A robot's forearm has an electronics bay on top of its square tube, and we need the cover that closes the bay's top, sloping front and rear end. Measure from the elbow axis, y forward and z up. Two upright side plates, 9.53 mm thick and 146 mm apart over their outer faces, carry it. Their edge rises at y = -110 from z = -63.5 to 108, runs level to y = 310, then falls to z = 64.5 at y = 490, 1 mm above the tube's top; its corners are rounded to 4 mm. M5 threads lie in the middle of those edges, at y = -85, 30, 160 and 285 on top and at z = -35 and 55 behind. A beacon with an M12 stem stands on the centre line at y = -82. The cover meets rain, knocks and leaning hands, and comes off for service. 30 a year.

One bent sheet can close all three sides, so there are no seams between them to seal. I use 3.04 mm 5052-H32, laser-cut with its holes and bent twice: 90 degrees at the rear and about 14 degrees where the slope begins. The inside radius is 4 mm, so the sheet lies on the plates' rounded corners.

It is 148 mm wide, 1 mm over each side plate, which covers the joint without careful trimming. The front edge stops 1 mm above the tube, so it can't hold the lid off its seats.

Screw holes are 5.5 mm for M5, which takes up 0.25 mm of error in the bends' places, but none in the slope's angle. The beacon's hole is 12.3 mm. The slope rests on the plates' edges, and a screw into each plate at y = 470, square to the sheet, draws it down. That makes two more screws to undo at each service. Between them the front edge still relies on the sheet's stiffness, and on sealant to close the 1 mm over the tube. Powder coat protects it.

The row behind the bend can't hold the slope alone. It is 185 mm long, so a bend 1 degree short, which is normal on a press brake, leaves an unscrewed front edge 185 x sin 1° = 3.2 mm above its seats. Drawn down by its screws, such a slope still bows about 0.5 mm off the plates midway, which sealant fills. I ask the side plates' designer for an M5 thread 11 mm deep beneath each of the two holes, in the middle of the plate's edge at y = 470 and square to the slope.

CAD program (CadQuery, mm):

```python
"""Bay lid."""

from math import atan, cos, sin, tan
import cadquery as cq

T3 = 3.04
T10 = 9.53
CLEAR = {3: 3.4, 4: 4.5, 5: 5.5, 6: 6.6, 8: 9, 10: 11}
THIN_BEND = 4


def grid(firsts, seconds):
    return [(a, b) for a in firsts for b in seconds]


TUBE = 127
TUBE_ENDS = (-110, 1100)
TUBE_HALF = TUBE / 2
ELBOW_X = TUBE_HALF + T10
BAY_TOP, BAY_FRONT = 108, 490
BAY = [(TUBE_ENDS[0], -TUBE_HALF), (TUBE_ENDS[0], BAY_TOP), (310, BAY_TOP), (BAY_FRONT, TUBE_HALF + 1)]
BAY_SCREW_Y, BAY_REAR_Z = (-85, 30, 160, 285), (-35, 55)
SLOPE_SCREW_Y = 470
SLOPE_FALL = (BAY_TOP - BAY[3][1]) / (BAY_FRONT - BAY[2][0])  # for each mm forward
SLOPE_SCREW_Z = BAY_TOP - SLOPE_FALL * (SLOPE_SCREW_Y - BAY[2][0])  # on the side plates' edges
BEACON_Y = -82

# The sheet lies outside the bay's line
slope = atan(SLOPE_FALL)
outside = [
    (BAY[0][0] - T3, BAY[0][1]),
    (BAY[1][0] - T3, BAY_TOP + T3),
    (BAY[2][0] + T3 * tan(slope / 2), BAY_TOP + T3),
    (BAY[3][0] + T3 * sin(slope), BAY[3][1] + T3 * cos(slope)),
]
lid = cq.Workplane("YZ").polyline(BAY + outside[::-1]).close().extrude(ELBOW_X + 1, both=True)

# Bends
for corners, radius in ((BAY[1:3], THIN_BEND), (outside[1:3], THIN_BEND + T3)):
    for y, z in corners:
        lid = lid.edges(cq.selectors.NearestToPointSelector((0, y, z))).fillet(radius)

# Screw holes
edge = (ELBOW_X - T10 / 2, -(ELBOW_X - T10 / 2))
top_holes = (
    cq.Workplane("XY", origin=(0, 0, BAY_TOP))
    .pushPoints(grid(edge, BAY_SCREW_Y))
    .circle(CLEAR[5] / 2)
    .extrude(T3)
)
rear_holes = (
    cq.Workplane("XZ", origin=(0, TUBE_ENDS[0], 0))
    .pushPoints(grid(edge, BAY_REAR_Z))
    .circle(CLEAR[5] / 2)
    .extrude(T3)
)
# from the slope's underside, square to the sheet
slope_holes = (
    cq.Workplane(cq.Plane(origin=(0, SLOPE_SCREW_Y, SLOPE_SCREW_Z), xDir=(1, 0, 0), normal=(0, SLOPE_FALL, 1)))
    .pushPoints(grid(edge, [0]))
    .circle(CLEAR[5] / 2)
    .extrude(T3)
)
beacon_hole = cq.Workplane("XY", origin=(0, BEACON_Y, BAY_TOP)).circle(12.3 / 2).extrude(T3)

result = lid.cut(top_holes).cut(rear_holes).cut(slope_holes).cut(beacon_hole)
```
